Each drive wheel of a patrol robot slides up and down on two upright rods, pressed down by a coil spring round each rod. Design the piece that holds the springs down and steadies the rods' tops.

Datum: the top face of a 4.76 mm steel shelf; x outward from the robot's centre plane, y along the robot from the axle.
- The shelf ends at x = 162 and has M6 threads at x = 148, y = ±24.
- Rods: 12.7 mm diameter at x = 180, y = ±55, ending 10 mm above the datum. The frame's height varies a little.
- Springs: 28 mm outside, 86 mm free, 3.3 N/mm, standing 54.8 mm below the datum. Each must press with about 90 N at rest, and gives 140 N at full bump.
- A rubber bump stop with an M6 stud hangs at x = 180, y = 0. Allow 900 N.
- Rubber mounts of 20 mm diameter stand on the shelf at x = 150, y = ±54. Keep clear.

100 a year.

The springs push up outside the shelf's edge, so this is a short cantilever. At full bump the two springs and the stop give 280 + 900 N, 32 mm outside the screws. Through the screw holes 58.8 mm of width is left. In 9.53 mm plate that gives 37,800 / 890 = 42 MPa, which 6061-T6 carries easily.

The plan is a T. Its tongue is 72 mm wide, so it passes between the two rubber mounts, and its crossbar starts at x = 163, just outside them. The crossbar is 34 mm wide and 148 mm long.

Each spring sits in a cup of 28.5 mm, 4 mm deep. That makes the spring 58.8 mm long, for 90 N, and keeps it centred.

The rods slide in 12.73 mm bores. They are held sideways but not in height, so the frame's height need not be exact. The outline is laser-cut. Bores and cups are then machined in one set-up, so that they share their centres.

The part in FreeCAD (millimetres):

```python
"""Spring yoke. It is screwed on over the springs; the rods slide in it, so the frame's height needn't be true."""

import math
import FreeCAD as App
import Part
from FreeCAD import Vector

SIDES = (1, -1)  # along y: one rod to each side of the axle
CLEAR = {3: 3.4, 4: 4.5, 5: 5.5, 6: 6.6, 8: 9}  # ISO 273 medium
POST_X = 120
SPRING_PLATE = (POST_X - 4, 162, 72)
ROD_X, ROD_Y, ROD_D = 180, 55, 12.7
CARRIER_Y = 70
YOKE_T, YOKE_TONGUE, YOKE_SCREWS, YOKE_CUP, YOKE_PLAY = 9.53, 36, [(148, 24), (148, -24)], (28.5, 4), 0.03  # half width of its tongue; the springs' cups


def rounded(corners):
    """A face through (u, v, radius) corners."""
    points = [Vector(u, v, 0) for u, v, r in corners]
    arcs = []
    for i, (u, v, r) in enumerate(corners):
        p = points[i]
        a = (points[i - 1] - p).normalize()
        b = (points[(i + 1) % len(points)] - p).normalize()
        half_angle = a.getAngle(b) / 2
        setback = r / math.tan(half_angle)
        middle = p + (a + b).normalize() * (r / math.sin(half_angle) - r)
        arcs.append(Part.Arc(p + a * setback, middle, p + b * setback).toShape())
    edges = []
    for i, arc in enumerate(arcs):
        start = arcs[i - 1].Vertexes[-1].Point
        edges += [Part.makeLine(start, arc.Vertexes[0].Point), arc]
    return Part.Face(Part.Wire(edges))


def plate(outline, thickness, holes):
    """A flat plate from z = 0 with (diameter, points) holes; the hole of 6 is an M6 thread."""
    flat = outline.extrude(Vector(0, 0, thickness))
    for diameter, points in holes:
        for x, y in points:
            flat = flat.cut(Part.makeCylinder(diameter / 2, thickness + 2, Vector(x, y, -1)))
    return flat


YOKE_RODS = [(ROD_X, side * ROD_Y) for side in SIDES]

inner, outer, half = SPRING_PLATE[1] + 1, 2 * ROD_X - SPRING_PLATE[1] - 1, CARRIER_Y + 4
edge = [(POST_X, YOKE_TONGUE, 4), (inner, YOKE_TONGUE, 6), (inner, half, 10), (outer, half, 10)]
yoke = plate(rounded([*[(x, -y, r) for x, y, r in edge], *edge[::-1]]), YOKE_T, [(ROD_D + YOKE_PLAY, YOKE_RODS), (6, [(ROD_X, 0)]), (CLEAR[6], YOKE_SCREWS)])
cup_diameter, cup_depth = YOKE_CUP
for x, y in YOKE_RODS:
    yoke = yoke.cut(Part.makeCylinder(cup_diameter / 2, cup_depth + 1, Vector(x, y, -1)))

result = yoke
Part.show(result)
```
